A battery hygrometer, 55 mm wide, 39 mm high and 11 mm deep, with a magnet in its back and its back edges rounded to 1.6 mm, has to hang inside a cabinet door and face out through the pane. It weighs under 50 g and must come off sideways by hand for a new cell. The datum is the point midway between two 3.2 mm blind rivets, 13 mm apart, on the back of the door's top bar. The instrument's centre lies 50 mm below it, with its back in the plane of the bar's back face; the pane is 13.6 mm in front of that plane. Behind it only 4 mm is free when the door is shut, and the rivet heads take 1.3 mm of that. A foam seal starts 7 mm above the datum. The yearly number is 1,000.

The instrument brings its own magnet, so the holder only has to be magnetic and give it something to stand on. Stainless 430 is both magnetic and rust-resistant; 304 would hardly attract the magnet.

A strip 25 mm wide and 1.5 mm thick is laser cut and bent once. With the rivet heads it takes 2.8 mm of the 4 mm behind the bar; a 3 mm strip would touch the cabinet.

The strip hangs down behind the instrument and turns forward into a ledge under it, 69.5 mm below the rivets. The ledge reaches 11 mm forward, as deep as the case, and stays 2.6 mm from the glass. Its sides are open, so the case slides off, and 15 mm of case stands out at each end for the fingers.

Above the rivets the strip ends after 5.5 mm, 1.5 mm short of the foam. The free corners are rounded to 2 mm.

CAD program (build123d, mm):

```python
"""Holder. Hangs from the door's top bar; the hygrometer stands on its ledge and clings to it.

The origin is the middle of the hygrometer's back, 50 mm below the datum between the rivets; +y is up, +z points to the pane.
"""

from build123d import *

WIDTH, HEIGHT, DEPTH = 304, 520, 375
TUBE = 20
LIP = 10
DOOR_GAP, CLEARANCE = 4, 5  # between door and body; under the frame
BODY_D = DEPTH - TUBE - DOOR_GAP
SPAN_X, SPAN_Y, SPAN_Z = (size - 2 * TUBE for size in (WIDTH, BODY_D, HEIGHT))
POST_X, POST_Y, BAR_Z = ((span + TUBE) / 2 for span in (SPAN_X, SPAN_Y, SPAN_Z))  # tube axes from the middle
MID_Z = CLEARANCE + HEIGHT / 2
FITTING_IN = LIP / 2  # from the top bar's axis down to the rivets
METER_H = 39
METER_D = 11
METER_Z = 460
HOLDER_W, HOLDER_T, HOLDER_R = 25, 1.5, 2
HOLDER_PITCH, HOLDER_HOLE, HOLDER_END = 13, 3.4, 5.5  # its rivets in the door's top bar
HOLDER_RIVET_Y = MID_Z + BAR_Z - FITTING_IN - METER_Z

bottom, top = -METER_H / 2 - HOLDER_T, HOLDER_RIVET_Y + HOLDER_END
with BuildPart() as holder:
    with BuildSketch(Plane.YZ) as section:
        with Locations((bottom, -HOLDER_T)):
            Rectangle(top - bottom, METER_D + HOLDER_T, align=Align.MIN)
        fillet(section.vertices().group_by(Axis.X)[0].sort_by(Axis.Y)[0], 2 * HOLDER_T)
        with Locations((-METER_H / 2, 0)):
            RectangleRounded(2 * (top - bottom), 2 * METER_D, HOLDER_T, align=Align.MIN, mode=Mode.SUBTRACT)
    extrude(amount=HOLDER_W / 2, both=True)
    fillet(holder.edges().filter_by(Axis.Z).group_by(Axis.Y)[-1] + holder.edges().filter_by(Axis.Y).group_by(Axis.Z)[-1], HOLDER_R)
    with Locations((-HOLDER_PITCH / 2, HOLDER_RIVET_Y), (HOLDER_PITCH / 2, HOLDER_RIVET_Y)):
        Hole(HOLDER_HOLE / 2)

result = holder.part
```
